- Stays on a drone's arm and lets a finished motor be fitted and removed from its outer side.
- Datum: the flat face of the arm, z = 0, on the motor axis. The arm has a 25 mm pilot hole through its 3 mm wall and takes four M8 cap screws on a 54 mm square. Half of these parts stand on a spacer with the same holes instead.
- The motor's flat underside sits at z = 14. Its 49.9 mm spigot reaches down to z = 6, and a 44 mm flange inside that to z = 3.
- The motor is held by four M6 screws on a 126 mm circle, in line with the M8 screws' diagonals.
- Twelve 14 mm air holes in the motor's underside, on the same circle at 0°, 30°, 60° and so on, must stay open.
- 750 N thrust, 55 N m torque, weather.
- Needed: 32 a year.

Two screw patterns have to live in 14 mm of height, with the inner one buried once the motor is on. I mill the foot from 6061 plate and anodise it.

The M8 heads sink into 14 mm pockets 8.5 mm deep, so they end below the motor's face and still have 5.5 mm of metal under them. A full disc out to the M6 circle would cover the air holes. So the body is a 104 mm disc with four lugs 16 mm wide, which pass between the holes with 1.3 mm to spare. The M6 threads run through the full 14 mm. Torque puts about 220 N on each.

A 50 mm recess centres the motor's spigot. Its floor is at z = 2, 1 mm clear of the flange. Below, a 24.9 mm pilot, 2.5 mm high, finds the arm's hole without reaching through the wall. A 16 mm hole runs through the middle.

The part in FreeCAD (millimetres):

```python
"""Motor foot."""

import math
import FreeCAD as App
import Part
from FreeCAD import Vector

FOOT_D = 104
FOOT_PITCH = 54
PILOT_D = 25
PILOT_H = 2.5
FOOT_LUG, FOOT_SINK, FOOT_FLOOR, BASE_HUB = 16, (14, 8.5), 2, 50  # the finished motor is screwed to the foot's four lugs through the bell's windows
WEB_Z = (14, 20)
VENT_CIRCLE = 126
SPINDLE_BORE = 16
CLEAR = {3: 3.4, 4: 4.5, 5: 5.5, 6: 6.6, 8: 9, 10: 11, 12: 13.5, 16: 17.5}
UP = Vector(0, 0, 1)
DOWN = Vector(0, 0, -1)
SIDES = (1, -1)


def grid(dx, dy, z=0, at=(0, 0)):
    return [Vector(at[0] + i * dx / 2, at[1] + j * dy / 2, z) for i in SIDES for j in SIDES]


def polar(d, count, z=0, start=0):
    return [Vector(d / 2 * math.cos(a), d / 2 * math.sin(a), z) for a in (math.radians(start + 360 * k / count) for k in range(count))]


def rods(d, spots, way, length):
    return [Part.makeCylinder(d / 2, length, spot, way) for spot in spots]


def turned(profile):
    """Revolves (radius, height) corners about z."""
    points = [Vector(r, 0, z) for r, z in profile]
    face = Part.Face(Part.makePolygon(points + points[:1]))
    return face.revolve(Vector(0, 0, 0), UP, 360)


def motor_screws(z):
    return polar(VENT_CIRCLE, 4, z, 45)


def foot_plan(fillet):
    """The round foot with its four lugs, filleted where they meet."""
    radius, half, reach = FOOT_D / 2, FOOT_LUG / 2, VENT_CIRCLE / 2
    across = half + fillet
    along = math.sqrt((radius + fillet) ** 2 - across ** 2)

    def root(side):
        """Fillet points of a lug along x: on the circle, halfway, on the lug's flank."""
        centre = Vector(along, side * across, 0)
        inward = centre * (-1 / (radius + fillet))
        middle = inward + Vector(0, -side, 0)
        middle.normalize()
        return centre + inward * fillet, centre + middle * fillet, Vector(along, side * half, 0)

    a, b, c = root(-1)
    f, e, d = root(1)
    low, tip, high = Vector(reach, -half, 0), Vector(reach + half, 0, 0), Vector(reach, half, 0)
    edges = []
    for angle in (45, 135, 225, 315):
        turn = App.Rotation(UP, angle)
        following = App.Rotation(UP, angle + 90)
        between = App.Rotation(UP, angle + 45)
        edges += [
            Part.Arc(turn.multVec(a), turn.multVec(b), turn.multVec(c)).toShape(),
            Part.LineSegment(turn.multVec(c), turn.multVec(low)).toShape(),
            Part.Arc(turn.multVec(low), turn.multVec(tip), turn.multVec(high)).toShape(),
            Part.LineSegment(turn.multVec(high), turn.multVec(d)).toShape(),
            Part.Arc(turn.multVec(d), turn.multVec(e), turn.multVec(f)).toShape(),
            Part.Arc(turn.multVec(f), between.multVec(Vector(radius, 0, 0)), following.multVec(a)).toShape(),
        ]
    return Part.Face(Part.Wire(edges))


top, (sink_d, sink_h) = WEB_Z[0], FOOT_SINK
plan = foot_plan(6.5)
foot = plan.extrude(UP * top)
foot = foot.fuse(turned([(0, -PILOT_H), (PILOT_D / 2 - 0.55, -PILOT_H), (PILOT_D / 2 - 0.05, 0.5 - PILOT_H), (PILOT_D / 2 - 0.05, 0), (0, 0)])).removeSplitter()
foot = foot.cut(turned([(0, FOOT_FLOOR), (BASE_HUB / 2, FOOT_FLOOR), (BASE_HUB / 2, top - 0.5), (BASE_HUB / 2 + 0.5, top), (0, top)]))
foot = foot.cut(rods(SPINDLE_BORE, [Vector(0, 0, -PILOT_H)], UP, top))
foot = foot.cut(rods(CLEAR[8], grid(FOOT_PITCH, FOOT_PITCH), UP, top))
foot = foot.cut(rods(sink_d, grid(FOOT_PITCH, FOOT_PITCH, top), DOWN, sink_h))
foot = foot.cut(rods(6, motor_screws(0), UP, top))

result = foot.removeSplitter()
Part.show(result)
```
